- Protects the ground shaft end and the key of a new motor until it is installed, then comes off by hand.
- Positions run outward from the motor's mounting face. The shaft is 22 mm across and ends at 55 mm; from 6.5 mm inward it is 28 mm.
- The key is 8 mm wide and lies from 16.5 to 52.5 mm. Its top is 14 mm from the shaft's axis.
- The motor's own face round the shaft stands at 4.5 to 5 mm.
- It has to stay on through transport and must not scratch the shaft.
- Needed: 10,000 a year, thrown away after use.

Something thrown away after one trip should be cheap, soft and a single piece: moulded LDPE, with walls of about 1.4 mm.

Only the closed end needs to grip. There the bore is 21.6 mm, so the plastic stretches by 0.4 mm over the shaft. From there it opens to 23.4 mm near the mouth, which lets the sleeve slide on most of its way without force and also frees it from the mould's core.

A channel 8.2 mm wide runs over the key and shows outside as a ridge. It reaches 14.15 mm from the axis at the closed end and widens by half a degree toward the mouth.

The mouth flares to 38 mm, which shields the step in the shaft from the front and gives the fingers an edge to pull. It stops at 7 mm, 2 mm clear of the motor. The end wall is 1.2 mm thick, with a 9 mm hole.

CAD program (FreeCAD, mm):

```python
"""Shaft sleeve."""

import math
import FreeCAD as App
import Part
from FreeCAD import Vector

SHAFT_D, SHAFT_END = 22, 55
KEY_W = 8
KEY_H = 7
KEY_DEEP = 4
SLEEVE_T, SLEEVE_D, FLARE_D, FLARE_Z, SLEEVE_HOLE = 1.2, 24.6, 38, (7, 13), 9
SLEEVE_STRETCH = 0.4  # of its grip ring, twice what the moulding scatters
XZ = App.Placement(Vector(0, 0, 0), App.Rotation(Vector(1, 0, 0), 90))


def tan(degrees):
    return math.tan(math.radians(degrees))


def rounded_outline(points, place):
    """A closed outline through (x, y) or (x, y, corner radius)."""
    corners = [Vector(p[0], p[1], 0) for p in points]
    pieces = []  # the points of each corner: one if sharp, three of an arc if round
    for i, p in enumerate(points):
        corner = corners[i]
        if len(p) < 3:
            pieces.append([corner])
            continue
        radius = p[2]
        back = (corners[i - 1] - corner).normalize()
        ahead = (corners[(i + 1) % len(corners)] - corner).normalize()
        half = back.getAngle(ahead) / 2
        reach = radius / math.tan(half)
        middle = (back + ahead).normalize() * (radius / math.sin(half) - radius)
        pieces.append([corner + back * reach, corner + middle, corner + ahead * reach])

    edges = []
    for i, piece in enumerate(pieces):
        if len(piece) == 3:
            edges.append(Part.Arc(*[place.multVec(v) for v in piece]).toShape())
        start, end = piece[-1], pieces[(i + 1) % len(pieces)][0]
        edges.append(Part.LineSegment(place.multVec(start), place.multVec(end)).toShape())
    return Part.Wire(edges)


def half_section(points):
    """The outline (radius, z) of a round piece or cut."""
    return Part.Face(rounded_outline(points, XZ))


def sleeve_ridge(grow, end):
    """The channel over the key, or the ridge round it."""
    top = SHAFT_D / 2 - KEY_DEEP + KEY_H + 0.15 + grow
    half_width = (KEY_W + 0.2 + 2 * grow) / 2
    sections = []
    for z in (FLARE_Z[0], end):
        wider = (end - z) * tan(0.5)
        x0, x1 = top / 2 - wider, top + wider
        y = half_width + wider
        radius = 0.2 + grow / 2 + wider
        sections.append(rounded_outline(
            [(x0, -y, radius), (x1, -y, radius), (x1, y, radius), (x0, y, radius)],
            App.Placement(Vector(0, 0, z), App.Rotation())))
    return Part.makeLoft(sections, True, True)


SLEEVE_END = SHAFT_END + SLEEVE_T


def sleeve_skin():
    root = SLEEVE_D / 2 + (SLEEVE_END - FLARE_Z[1]) * tan(1)
    skin = half_section([
        (0, SLEEVE_END),
        (SLEEVE_D / 2, SLEEVE_END, 1),
        (root, FLARE_Z[1], 2),
        (FLARE_D / 2, FLARE_Z[0] + 0.8),
        (FLARE_D / 2 + 0.02, FLARE_Z[0]),
        (0, FLARE_Z[0]),
    ]).revolve(Vector(0, 0, 0), Vector(0, 0, 1), 360)
    return skin.fuse(sleeve_ridge(SLEEVE_T - 0.1, SHAFT_END - 0.5)).removeSplitter()


def sleeve_room():
    grip, mouth = (SHAFT_D - SLEEVE_STRETCH) / 2, SHAFT_D / 2 + 0.7
    room = half_section([
        (0, SHAFT_END),
        (grip, SHAFT_END),
        (grip, SHAFT_END - 2.8),
        (mouth, FLARE_Z[1] - 0.5, 2),
        (FLARE_D / 2 - 1.5, FLARE_Z[0]),
        (0, FLARE_Z[0]),
    ]).revolve(Vector(0, 0, 0), Vector(0, 0, 1), 360)
    room = room.fuse(sleeve_ridge(0, SHAFT_END - 0.5 - SLEEVE_T)).removeSplitter()
    hole = Part.makeCone(SLEEVE_HOLE / 2, SLEEVE_HOLE / 2 - 0.05, SLEEVE_T, Vector(0, 0, SHAFT_END))
    return room.fuse(hole).removeSplitter()


result = sleeve_skin().cut(sleeve_room()).removeSplitter()
Part.show(result)
```
